Under a drop-leaf tabletop, sliding bars come out to hold the leaf. Each needs something to carry and steer its inner end. We make 240 a year.

Measure y from the table's split, z from the top's underside and x from the bar's centreline. The bar is 25 mm wide and wants 0.5 mm each side. Its underside slopes 1.5° and runs on a floor that is 40 mm down at y = 330 and gets deeper toward the split. Drawn fully out, its tail is at y = 180 and must still be held sideways.

A wooden peg, 8 mm in diameter and 18 long, has to stand at y = 205 with its head at z = −36 to stop the bar when pushed in. Your part holds it.

A bearer lies at z = −60 from y = 192 outward, and a slide passes at x = 67. The top is 24 mm thick and must not be pierced. The leaf's load goes into the rail and the top, so this piece takes only the bar's weight and the shove when it is pushed home.

This is a block of beech with a notch through it, 120 mm long across the bar, 60 wide and 58 high. That height clears the bearer by 2 mm, and the half-length of 60 mm clears the slide.

The block covers y = 155 to 215, so 35 mm of the bar's tail is still between its cheeks at full draw. The notch is 26 mm wide. Its floor slopes 1.5°, from 43.0 mm deep at the outer side to 44.6 at the inner, which leaves at least 13 mm of wood below.

The peg's hole is bored from above to 54 mm and stops 4 mm short of the underside. The peg stands on the hole's floor, so its head comes to the right height without measuring. About 11 mm of it is glued in.

Two 5 × 75 screws, 33 mm either side of the middle, pass through the cheeks and enter the top by 17 mm. The block is sawn, notched and bored on the router, and drilled in a jig.

The model, in OpenSCAD:

```openscad
// Support guide. Origin: on the top's underside and the bar's centreline, 185 out from the split; +y points outward.

$fn = 96;

FRAME_Y = 330;
SUPPORT_W = 25;
SUPPORT_PLAY = 0.5;
SUPPORT_ANGLE = 1.5;
SUPPORT_SLOPE = tan(SUPPORT_ANGLE);
NOTCH_W = SUPPORT_W + 2 * SUPPORT_PLAY;
NOTCH_H = 40;
GUIDE_Y = 185;
GUIDE_L = 120;
GUIDE_W = 60;
GUIDE_H = 58;
GUIDE_SCREW_PITCH = 66;
PEG_Y = 205;
PEG_D = 8;
PEG_DROP = 54;
CLEAR = 5.5;
screw_d = 5;
eps = 0.01;

// The floor that a leaf support climbs, below the top.
function notch_depth(y) = NOTCH_H + (FRAME_Y - y) * SUPPORT_SLOPE;

// The room for a leaf support, from so far out from the split. Origin: middle of its upper inner edge.
module notch(start, length) {
    rotate([90, 0, 90])
        linear_extrude(NOTCH_W, center = true)
            polygon([
                [-eps, eps],
                [-eps, -notch_depth(start - eps)],
                [length + eps, -notch_depth(start + length + eps)],
                [length + eps, eps]
            ]);
}

// A countersunk screw hole, upward from its head. Origin: middle of the head.
module screw_hole() {
    translate([0, 0, -eps]) {
        cylinder(h = GUIDE_H + 2 * eps, d = CLEAR);
        cylinder(h = screw_d + eps, r1 = screw_d + eps, r2 = 0);
    }
}

module guide() {
    difference() {
        translate([-GUIDE_L / 2, -GUIDE_W / 2, -GUIDE_H])
            cube([GUIDE_L, GUIDE_W, GUIDE_H]);

        translate([0, -GUIDE_W / 2, 0])
            notch(GUIDE_Y - GUIDE_W / 2, GUIDE_W);

        translate([0, PEG_Y - GUIDE_Y, -PEG_DROP])
            cylinder(h = PEG_DROP + eps, d = PEG_D);

        for (side = [-1, 1])
            translate([side * GUIDE_SCREW_PITCH / 2, 0, -GUIDE_H])
                screw_hole();
    }
}

guide();
```
